Design the turning spindle of a robot's neck, through which the head's cables run. Measured up from its lower end, two ball bearings of 35 mm bore sit at 6.5 to 13.5 mm and 46.5 to 53.5 mm. A spring pushes the lower inner ring upwards with 45 N, so that ring must be able to slide. A retaining ring and a gear of 25 mm bore are clamped to the lower end by four M2.5 screws on a 30 mm circle, at 45° to the axes. The head's yoke sits over a thin web on a face at 88.5 mm. It centres on a 30 mm pilot up to 4.5 mm high, with four M3 screws on a 42 mm circle at 70°, 135°, 225° and 290°, and a 3 mm dowel at 90°. A cable tube 24.5 mm across passes right through. Loads are 1.9 N m of torque and 9.5 N m of bending. The yearly need is 20.

The cable tube sets a 25 mm bore and the bearings a 35 mm outside, which leaves a 5 mm wall. Its section modulus is π(35⁴ − 25⁴)/(32 × 35) = 3,100 mm³, so 9.5 N m gives only 3 MPa. Aluminium 6061-T6 is ample, and steel would only add weight.

I turn both seats and the bore in one chucking, so they run true together. The upper seat is 35.01 mm, a press fit against a 38 mm shoulder at 53.5 mm. Below 45.5 mm the diameter is 34.98 mm, so the lower ring slides under its spring.

The top is a 50 mm flange, 6 mm thick, tapped M3 right through. The 29.95 mm pilot centres the yoke, and the dowel fixes its angle. That dowel is pressed into a 2.98 mm hole.

The M2.5 threads at the lower end sit in the middle of the wall, with 1.25 mm of metal on each side. They are tapped 8.5 mm deep.

The model, in CadQuery:

```python
"""Neck shaft."""

import math
import cadquery as cq

TOWER_Z = 102
BEARING_W = 7
BEARING_SPAN = 40
TIGHT_SEAT, SLIDING_SEAT = 35.01, 34.98  # 35 k6 for the upper inner ring; 35 g6 for the lower, which the wave washer moves
HOUSING_LIP = 2
HOUSING_H = HOUSING_LIP + BEARING_SPAN + BEARING_W
GEAR_THREAD = (2.5, 0.45, 8.5, 10.5)
SHAFT_Z, SHAFT_BORE, SHAFT_D = 97.5, 25, 38
SHAFT_SHOULDER = TOWER_Z + HOUSING_H - SHAFT_Z
SHAFT_STEP = SHAFT_SHOULDER - BEARING_W - 1  # where the sliding seat ends
SHAFT_FLANGE_D, SHAFT_FLANGE_T, SHAFT_TOP, SHAFT_PILOT_D, SHAFT_PILOT_H, SHAFT_PCD = 50, 6, 186, 29.95, 4.5, 42
PIN_HOLE = 2.98
GEAR_PCD = 30
CHAMFER = 0.5
YOKE_ANGLES = (70, 135, 225, 290)
CORNERS = (45, 135, 225, 315)


def polar(diameter, angles):
    return [(diameter / 2 * math.cos(math.radians(a)), diameter / 2 * math.sin(math.radians(a))) for a in angles]


def turned(*corners):
    """Turned piece from (radius, height) corners."""
    return cq.Workplane("XZ").polyline(corners).close().revolve(360, (0, 0), (0, 1))


def tapped(d, pitch, depth, drilled):
    """Body of a blind tapped hole that runs up from the origin."""
    core = (d - pitch) / 2
    return turned((0, 0), (d / 2, 0), (d / 2, depth), (core, depth), (core, drilled), (0, drilled + 0.6 * core))


c, bore, top = CHAMFER, SHAFT_BORE / 2, SHAFT_TOP - SHAFT_Z
end, seat, neck, flange, pilot = (d / 2 for d in (SLIDING_SEAT, TIGHT_SEAT, SHAFT_D, SHAFT_FLANGE_D, SHAFT_PILOT_D))
shaft = turned((bore, c), (bore + c, 0), (end - c, 0), (end, c), (end, SHAFT_STEP), (seat, SHAFT_STEP + c), (seat, SHAFT_SHOULDER),
               (neck, SHAFT_SHOULDER), (neck, top - SHAFT_FLANGE_T), (flange - c, top - SHAFT_FLANGE_T), (flange, top - SHAFT_FLANGE_T + c),
               (flange, top - c), (flange - c, top), (pilot, top), (pilot, top + SHAFT_PILOT_H - c), (pilot - c, top + SHAFT_PILOT_H),
               (bore + c, top + SHAFT_PILOT_H), (bore, top + SHAFT_PILOT_H - c))

flange_top = cq.Workplane("XY", origin=(0, 0, top))
shaft = (
    shaft.copyWorkplane(flange_top)
    .pushPoints(polar(SHAFT_PCD, YOKE_ANGLES)).circle(1.5).cutBlind(-SHAFT_FLANGE_T)  # M3
    .copyWorkplane(flange_top)
    .pushPoints(polar(SHAFT_PCD, [90])).circle(PIN_HOLE / 2).cutBlind(-SHAFT_FLANGE_T)
)

gear_hole = tapped(*GEAR_THREAD)
for x, y in polar(GEAR_PCD, CORNERS):
    shaft = shaft.cut(gear_hole.translate((x, y, 0)))

result = shaft
```
